A connector plate closes a window in the underside of a cast electrical box on a welding robot. The joint between them needs a seal against fume, dust and the odd splash.

Take the plate's centre as datum. The plate is 234 × 56 mm, and the milled pad above it is at least as large. The window is 200 × 42 mm, and the connector bodies standing in it reach up to 91 mm to each side and 16.5 mm to front and back. Four M4 screws pass through the joint at ±111 and ±18 mm. They have no stop: they go in with thread locker, and are tightened until plate and pad are 1.3 mm apart.

The plate is taken off only for repairs. The seal lies still, at shop temperature. We build 400 robots a year.

The screws leave a 1.3 mm gap, so I want a soft material that fills it without bending the plate. Closed-cell foam, 2 mm thick, is squeezed by 35% and doesn't soak up water. Only the foam holds the plate off the pad, so the screws must stop at the 1.3 mm gap: tightened hard, they would crush the ends of the frame and bow the plate. A laser cuts it from sheet, with no die to pay for at 400 a year.

The frame follows the plate's outline, 234 × 56 mm. Its opening is 210 × 42 mm, which clears the connector bodies and leaves the 42 mm width of the window free. The long sides are 7 mm wide. The ends are 12 mm wide because the screws pass there: a 4.5 mm hole in the middle leaves 3.75 mm of foam on each side. The screws also hold the frame in place during assembly, so it needs no glue.

CAD program (FreeCAD, mm):

```python
"""Plate gasket."""

import FreeCAD as App
import Part
from FreeCAD import Vector


def grid(xs, ys):
    return tuple((x, y) for x in xs for y in ys)


CLEARANCE = {3: 3.4, 4: 4.5, 5: 5.5, 6: 6.6, 8: 9, 10: 11, 12: 13, 16: 17.5}
BOX_W = 234
BOX_WALL = 12
PANEL_W = 56
GASKET_T = 2
BOX_SCREW_Y = BOX_W / 2 - 6
PANEL_BOLTS = {"spots": grid((-BOX_SCREW_Y, BOX_SCREW_Y), (-18, 18)), "m": 4}


def rod(d, z0, z1, spots=((0, 0),)):
    return [Part.makeCylinder(d / 2, z1 - z0, Vector(x, y, z0)) for x, y in spots]


def block(length, width, radius, z0, z1):
    box = Part.makeBox(length, width, z1 - z0, Vector(-length / 2, -width / 2, z0))
    corners = [e for e in box.Edges if e.BoundBox.XLength < 0.01 and e.BoundBox.YLength < 0.01]
    return box.makeFillet(radius, corners)


length = BOX_W
width = PANEL_W
bolts = PANEL_BOLTS

frame = block(length, width, 3, 0, GASKET_T)
frame = frame.cut(block(length - 2 * BOX_WALL, width - 2 * min(BOX_WALL, width / 8), 3, 0, GASKET_T))
frame = frame.cut(rod(CLEARANCE[bolts["m"]], 0, GASKET_T, spots=bolts["spots"]))

result = frame.removeSplitter()
Part.show(result)
```
